- Top cover of a palm-sized indoor quadcopter. It hides the board, gives the toy its looks and comes off by hand. 50,000 a year.
- Datum: midway between the rotor axes, on the floor; x to the tail, z up; mm.
- Four duct lips, 37.5 across, centres at x ±23.5, y ±23.5, tops at z 23.5. Their inlets stay open.
- Held by two pegs, 1.5 across, along y at x 0, z 19. They leave their bosses at y ±19.4 and end at ±22.4.
- Rests: web tops at x -19.6, y ±3.6 to ±5, z 22.7; a lip at x 25.3, y 0, z 23.5.
- Clear below: screw heads to z 23.5 at x -19.6 and 12.4, y 0; motor leads to z 23.95 at x ±2.4 and ±4.6, y ±12.1; aerial to z 26.1 near the centre line, x 0 to 15; socket pins to z 24.9 at x 18.8, y ±1.
- Loads: a 20 N thumb on top at x 2.4; crashes indoors.
- Nothing above z 32.

The cover must look good, spring on by hand and bear a thumb. ABS, injection moulded in a polished tool, gives gloss and enough spring.

The plan is a cross whose four edges run 19.4 mm from the rotor axes. That leaves the inlets open and lets the shell shift about 0.6 mm before it meets a lip.

Two tabs, about 8.7 mm wide, hang between the ducts, with 1.7 mm holes for the pegs. One tab is hooked on first. With the shell pushed over, the other needs only 1.3 mm of spring. A lead-in at its foot guides it, and a 1.8 mm radius eases the bend at its root. The holes cost two slides.

Walls are about 1 mm. The domed cockpit and the spine behind it, up to z 30.6, add depth under the thumb. The nose skirt stands on the front web and a 1.5 mm pin on the tail lip. The 20 N is to be tested.

CAD program (CadQuery, mm):

```python
"""Canopy."""

import math
import cadquery as cq

DRAFT = 1  # degrees, on the moulded faces
AXIS = 23.5  # each rotor axis from both centre lines
PEG_Z = 19
PEG_END = 22.4
REAR_WEB = 25.3
KEEPER_Z = (22.4, 23.5)
SHELL = 0.95
CANOPY_DATUM, CANOPY_TOP = 26, 32  # the plan holds at the datum
CANOPY_R = 19.4  # its four edges follow the ducts
WING_Y, TAB_BOTTOM, TAB_HOLE = 21.35, 17, 1.7
TAB_LEAD_IN = 0.45  # guides the spread tab onto the peg's end
TAB_ROOT = 1.8  # radius between each tab and the skirt
CANOPY_PLAN = ((-26.6, 0), (-25.2, 4.9), (-6, WING_Y), (6, WING_Y), (25.7, 5), (27.9, 1.9), (30.2, 1.5))
SKIRT = ((-30, 22.7), (-12, 22.7), (5, 23.5), (26, 24.9), (34, 25.3))  # x and z of its lower edge
DECK_Z, DECK_RISE, DECK_END = 25.55, 0.05, 14
RIDGE = ((-28, 24.6), (-20.4, 26), (-10.8, 27.3), (-2, 28), (10, 28.2), (26, 27.7), (32, 27.3))  # x, z
ROOF_PITCH, ROOF_W = 15, 11
EDGE_R, CORNER_R, RELIEF_R = 0.4, 0.6, 0.2  # round the rim, up its corners, and round the raised plates
COCKPIT_BASE = 25
COCKPIT = ((-18.7, 1.3, 25.9), (-16.5, 2.9, 27.2), (-13.5, 4.3, 28.7), (-9, 5.2, 29.8), (-4.5, 5.3, 30.2), (1.5, 5.2, 30.1))  # x, half width, top
COCKPIT_NOTCH = ((-19, 0), (-16.3, 2.3))  # half of a shallow vee, out of which the cockpit rises
SPINE_BASE = 26
SPINE = ((0.4, 1.4, 5.6, 30.6), (14.5, 1, 4.6, 30), (31, 0.5, 2.4, 28.6))  # x, half widths on top and at the base, top
SHOULDER = ((-8.4, 5.1), (-1.4, 8.8), (7.3, 8), (10.1, 5.3), (8, 4.2), (1, 4.7))
SHOULDER_PLANE = (28.8, 0.04, -0.28)  # z at the origin, rise along x and along y
CHEEK = ((-2.3, 2), (1.1, 5.1), (9, 5), (0.4, 1.5))
CHEEK_PLANE = (31.8, 0, -0.88)
BROW = ((0.2, 0), (-2.7, 1.8), (-2.6, 2.1), (0.5, 1.3))  # half of the notched lip behind the cockpit
BROW_PLANE = (30.56, 0.14, 0)
PANEL = ((-1.4, 8.4), (-3.2, 13.2), (6, 19.3), (13.6, 7.9), (12, 7.6), (7, 8.4))
RELIEF, BEVEL = 0.3, 25  # depth of the wing panels (the grille is 0.1 deeper), and the lean of raised edges
GRILLE_W, GRILLE_TIP, GRILLE_SWEEP = 3.5, -20.3, 1.2
CHEVRONS, CHEVRON_PITCH, CHEVRON_W = 4, 1, 0.45
DIMPLES = ((-4.7, 30.2), (14.5, 30))  # x and z; a pip stands in each
DIMPLE_D, DIMPLE_DEPTH, DIMPLE_PIP = 1.4, 0.25, 0.5
TAIL_PIN_D = 1.5  # stands on the rear web's lip
CORNERS = [(sx * AXIS, sy * AXIS, 0) for sx in (-1, 1) for sy in (-1, 1)]


def lean(height, angle=DRAFT):
    return abs(height) * math.tan(math.radians(angle))


def turned(*profile):
    """A body of revolution about z, from its corners (r, z)."""
    return cq.Workplane("XZ").polyline(profile).close().revolve(360, (0, 0, 0), (0, 1, 0))


def post(d, z0, z1, angle=DRAFT):
    """A round post, d across at z0, which narrows toward z1."""
    return turned((0, z0), (d / 2, z0), (d / 2 - lean(z1 - z0, angle), z1), (0, z1))


def both_sides(shape):
    return shape.union(shape.mirror("XZ"))


def whole(half):
    """An outline from its half, which starts on the centre line."""
    return half + tuple((x, -y) for x, y in reversed(half[1:]))


def grown(corners, by):
    """A polygon with all its sides moved outward."""
    turn = math.copysign(1, sum(a[0] * b[1] - a[1] * b[0] for a, b in zip(corners, corners[1:] + corners[:1])))
    moved = []
    for before, here, after in zip(corners[-1:] + corners[:-1], corners, corners[1:] + corners[:1]):
        n1, n2 = (cq.Vector(b[1] - a[1], a[0] - b[0], 0).normalized() * turn for a, b in ((before, here), (here, after)))
        step = (n1 + n2) * (by / (1 + n1.dot(n2)))
        moved.append((here[0] + step.x, here[1] + step.y))
    return tuple(moved)


def facet(corners, plane, depth, angle):
    """A plate whose face lies in a sloping plane; its sides spread by the angle over the depth (downward, if that is positive)."""
    z0, rise_x, rise_y = plane
    rims = [(corners, 0), (grown(corners, lean(depth, angle)), depth)]
    wires = [
        cq.Wire.makePolygon([cq.Vector(x, y, z0 + rise_x * x + rise_y * y - drop) for x, y in rim], close=True)
        for rim, drop in rims
    ]
    return cq.Workplane(obj=cq.Solid.makeLoft(wires, True))


def raised_plate(corners, plane, depth, angle):
    """A facet with its upper edges rounded."""
    return facet(corners, plane, depth, angle).faces(">Z").edges().fillet(RELIEF_R)


def canopy_plan(inset):
    """The cross-shaped outline as a drafted column, from below the tabs to above the spine."""
    low = TAB_BOTTOM - 1
    column = facet(grown(whole(CANOPY_PLAN), -inset - lean(CANOPY_TOP - CANOPY_DATUM)), (CANOPY_TOP, 0, 0), CANOPY_TOP - low, DRAFT)
    duct = post(2 * (CANOPY_R + inset + lean(CANOPY_TOP + 1 - CANOPY_DATUM)), CANOPY_TOP + 1, low - 1)
    for corner in CORNERS:
        column = column.cut(duct.translate(corner))
    if not inset:
        column = (
            column.edges()
            .filter(
                lambda edge: abs(edge.tangentAt(0.5).z) > 0.9
                and edge.Center().x < CANOPY_PLAN[-3][0] + CORNER_R
                and abs(edge.Center().y) > GRILLE_W
            )
            .fillet(CORNER_R)
        )
    return column


def canopy_roof(drop):
    """The fuselage: a low gable along a curved ridge."""
    profile = (
        cq.Workplane("XZ")
        .spline([(x, z - drop) for x, z in RIDGE])
        .lineTo(RIDGE[-1][0], 0)
        .lineTo(RIDGE[0][0], 0)
        .close()
        .val()
    )
    slope = cq.Vector(0, ROOF_W, -lean(ROOF_W, ROOF_PITCH))
    return both_sides(cq.Workplane(obj=cq.Solid.extrudeLinear(profile, [], slope)))


def canopy_deck(drop):
    return (
        cq.Workplane("XZ")
        .polyline([(-DECK_END, 0), (DECK_END, 0), *[(x, DECK_Z + DECK_RISE * x - drop) for x in (DECK_END, -DECK_END)]])
        .close()
        .extrude(WING_Y + 1, both=True)
    )


def cockpit(inset):
    base = COCKPIT_BASE - 1.2 * inset
    sections = []
    for x, half, top in COCKPIT:
        w = half - 0.4 * inset
        section = (
            cq.Workplane("YZ", origin=(x + inset * (x - COCKPIT[-1][0]) / -20 + inset, 0, 0))
            .bezier([(-w, base), (0, 2 * (top - 1.05 * inset) - base), (w, base)])
            .close()
        )
        sections.append(section.val())
    return cq.Workplane(obj=cq.Solid.makeLoft(sections))


def spine(inset):
    sections = []
    for x, top_half, base_half, top in SPINE:
        station = x + (inset if x == SPINE[0][0] else 0)
        half = [(base_half - 0.4 * inset, TAB_BOTTOM + 4), (base_half - 0.4 * inset, SPINE_BASE - inset), (top_half - 0.4 * inset, top - inset)]
        outline = half + [(-y, z) for y, z in reversed(half)]
        section = cq.Wire.makePolygon([cq.Vector(station, y, z) for y, z in outline], close=True)
        upper = cq.Workplane(obj=section).vertices(">Z").vals()
        sections.append(section.fillet2D(RELIEF_R if inset else 2 * EDGE_R, upper))
    return cq.Workplane(obj=cq.Solid.makeLoft(sections))


def grille(depth, ribs, margin=0):
    """The recess in the nose, with chevron ribs left standing in it."""
    w, nose, tip = GRILLE_W / 2 + margin, CANOPY_PLAN[0][0] - 1, GRILLE_TIP + margin
    floor = cq.Workplane("XY", origin=(0, 0, SKIRT[0][1]))
    recess = floor.polyline([(nose, -w), (tip - GRILLE_SWEEP, -w), (tip, 0), (tip - GRILLE_SWEEP, w), (nose, w)]).close().extrude(5)
    for k in range(1, ribs + 1):
        chevron = (
            cq.Workplane("XY", origin=(tip - CHEVRON_PITCH * k, 0, SKIRT[0][1]))
            .polyline([(0, 0), (-GRILLE_SWEEP, -w), (CHEVRON_W - GRILLE_SWEEP, -w), (CHEVRON_W, 0), (CHEVRON_W - GRILLE_SWEEP, w), (-GRILLE_SWEEP, w)])
            .close()
            .extrude(5)
        )
        recess = recess.cut(chevron)
    return recess.cut(canopy_roof(depth))


def cockpit_notch():
    return facet(whole(COCKPIT_NOTCH), (COCKPIT_BASE, 0, 0), -3, DRAFT).cut(canopy_roof(RELIEF_R))


def dimple():
    r, pip = DIMPLE_D / 2, DIMPLE_PIP / 2
    return turned((0, -0.05), (pip - 0.1, -0.05), (pip, -DIMPLE_DEPTH), (r - 0.15, -DIMPLE_DEPTH), (r, 0), (r + 0.1, 0.5), (0, 0.5))


def canopy_skin():
    plan = canopy_plan(0)
    skin = canopy_roof(0).union(canopy_deck(0)).intersect(plan)
    upright = skin.faces().filter(lambda face: abs(face.normalAt().z) < 0.1).edges().vals()
    sloping = skin.faces().filter(lambda face: face.normalAt().z > 0.9)
    rim = sloping.edges().filter(
        lambda edge: any(edge.isSame(other) for other in upright) and edge.Center().x < CANOPY_PLAN[-2][0] - EDGE_R
    )
    skin = (
        skin.newObject(rim.vals())
        .fillet(EDGE_R)
        .cut(both_sides(facet(PANEL, (DECK_Z - RELIEF, DECK_RISE, 0), -1, 45)))
        .cut(grille(RELIEF / 2, 0))
        .cut(grille(RELIEF + 0.1, CHEVRONS))
        .cut(cockpit_notch())
        .union(cockpit(0))
        .union(spine(0).intersect(plan))
    )
    skin = (
        skin.faces(">X")
        .edges("not <Z")
        .fillet(RELIEF_R)
        .union(both_sides(raised_plate(SHOULDER, SHOULDER_PLANE, 1.8, BEVEL)))
        .union(both_sides(facet(CHEEK, CHEEK_PLANE, 2.5, BEVEL / 2)))
        .union(facet(whole(BROW), BROW_PLANE, 1, BEVEL / 2))
    )
    for x, z in DIMPLES:
        skin = skin.cut(dimple().translate((x, 0, z)))
    return skin


def canopy_room():
    z0, rise_x, rise_y = SHOULDER_PLANE
    return (
        canopy_roof(SHELL + 0.15)
        .union(canopy_deck(SHELL + RELIEF))
        .union(cockpit(SHELL))
        .union(spine(SHELL))
        .union(both_sides(facet(grown(SHOULDER, -0.7 * SHELL), (z0 - SHELL - 0.05, rise_x, rise_y), 1.8, BEVEL)))
        .cut(grille(SHELL + RELIEF + 0.15, 0, 0.5))
        .intersect(canopy_plan(SHELL))
        .cut(post(TAIL_PIN_D, KEEPER_Z[1], CANOPY_TOP, -DRAFT).translate((REAR_WEB, 0, 0)))
    )


def under_skirt():
    """All that lies below the skirt's edge, and at the two sides below the tabs and their lead-ins."""
    inner = WING_Y - SHELL
    below = (
        cq.Workplane("XZ")
        .polyline([(SKIRT[0][0], 0), (SKIRT[-1][0], 0), *reversed(SKIRT)])
        .close()
        .extrude(2 * WING_Y, both=True)
    )
    knee = TAB_BOTTOM + 2 * TAB_LEAD_IN
    foot = inner + lean(CANOPY_DATUM - knee)
    tab = (
        cq.Workplane("YZ")
        .polyline([(foot, knee), (foot + TAB_LEAD_IN, TAB_BOTTOM), (2 * WING_Y, TAB_BOTTOM), (2 * WING_Y, CANOPY_DATUM), (inner, CANOPY_DATUM)])
        .close()
        .extrude(2 * WING_Y, both=True)
    )
    (x0, z0), (x1, z1) = SKIRT[1:3]
    on_tab, on_skirt = (inner + 0.15, z0 - 0.8 * TAB_ROOT), (inner - 0.8 * TAB_ROOT, z0 + 0.05)
    root = (
        cq.Workplane("YZ", origin=(x0, 0, 0))
        .moveTo(*on_skirt)
        .radiusArc(on_tab, TAB_ROOT)
        .lineTo(on_tab[0], on_skirt[1])
        .close()
        .val()
    )
    along = cq.Vector(x1 - x0, 0, z1 - z0)
    return below.cut(both_sides(tab)).cut(both_sides(cq.Workplane(obj=cq.Solid.extrudeLinear(root, [], along))))


def make_canopy():
    return (
        canopy_skin()
        .cut(under_skirt())
        .cut(canopy_room())
        .union(post(TAIL_PIN_D, KEEPER_Z[1], SPINE_BASE, -DRAFT).translate((REAR_WEB, 0, 0)))
        .cut(cq.Workplane("XZ", origin=(0, 0, PEG_Z)).circle(TAB_HOLE / 2).extrude(PEG_END, both=True))
    )


result = make_canopy()
```
